The seat of our picking cart goes up and down on a post, and this is the moving part inside the fixed mast. Sixty a year.

Heights are from the ground with the seat at its zero setting; it travels from −20 to +230. The mast is a tube of 52 x 72 inside, the 72 running fore and aft, from 600 to 1,130. A plastic collar fixed in its foot guides the carriage between 595 and 625. A second collar rides on the carriage between 785 and 815 and has to be held there. The seat's arm, 60 high and 40 wide, is welded on in front at height 335. A 10 thick cap with the lifting nut closes the top. The 20 thick lifting screw hangs on the axis down to 795 and does not move in height.

The worst load is 1,200 N, 598 in front of the axis. Dust and rain.

The carriage must be stiff fore and aft and hollow, because the lifting screw enters it as it rises. Tube of 40 x 60 x 4 in S355 does both. It leaves 6 on every side in the mast for the collars, and its 32 x 52 inside clears the 20 screw.

The load bends it with 1,200 × 0.598 = 718 N m. The 60 side stands fore and aft, and 718 N m on about 10.3 cm³ is 70 MPa. At the lowest setting the collars are only 170 apart, so each carries 4.2 kN; that is the hardest point for the guides.

It is sawn to 525, from 295 to 820. That leaves 10 below the arm for its weld and 5 above the upper collar.

One M4 thread in each face, at height 800, takes a screw whose head holds the collar. They sit where the bending has died away. The tube is zinc-plated after the arm and cap are welded on.

The model, in CadQuery:

```python
"""Seat carriage. Its foot lies on z = 0, which is height 295 above the ground at the seat's zero setting; the front is -y."""

import cadquery as cq

CARRIAGE = (40, 60, 4)
CARRIAGE_FOOT = 295
CARRIAGE_TOP = 820
GUIDE_HIGH = 30
GUIDE_Z = 785

w, h, wall = CARRIAGE
length = CARRIAGE_TOP - CARRIAGE_FOOT
hole_d = 4  # tapped
hole_z = GUIDE_Z + GUIDE_HIGH / 2 - CARRIAGE_FOOT

bore = (
    cq.Workplane("XY")
    .rect(w - 2 * wall, h - 2 * wall)
    .extrude(length)
    .edges("|Z")
    .fillet(wall)
)
tube = (
    cq.Workplane("XY")
    .rect(w, h)
    .extrude(length)
    .edges("|Z")
    .fillet(2 * wall)
    .cut(bore)
)

# one hole in each of the four walls
for plane in ("XZ", "YZ"):
    drill = cq.Workplane(plane, origin=(0, 0, hole_z)).circle(hole_d / 2).extrude(h, both=True)
    tube = tube.cut(drill)

result = tube
```
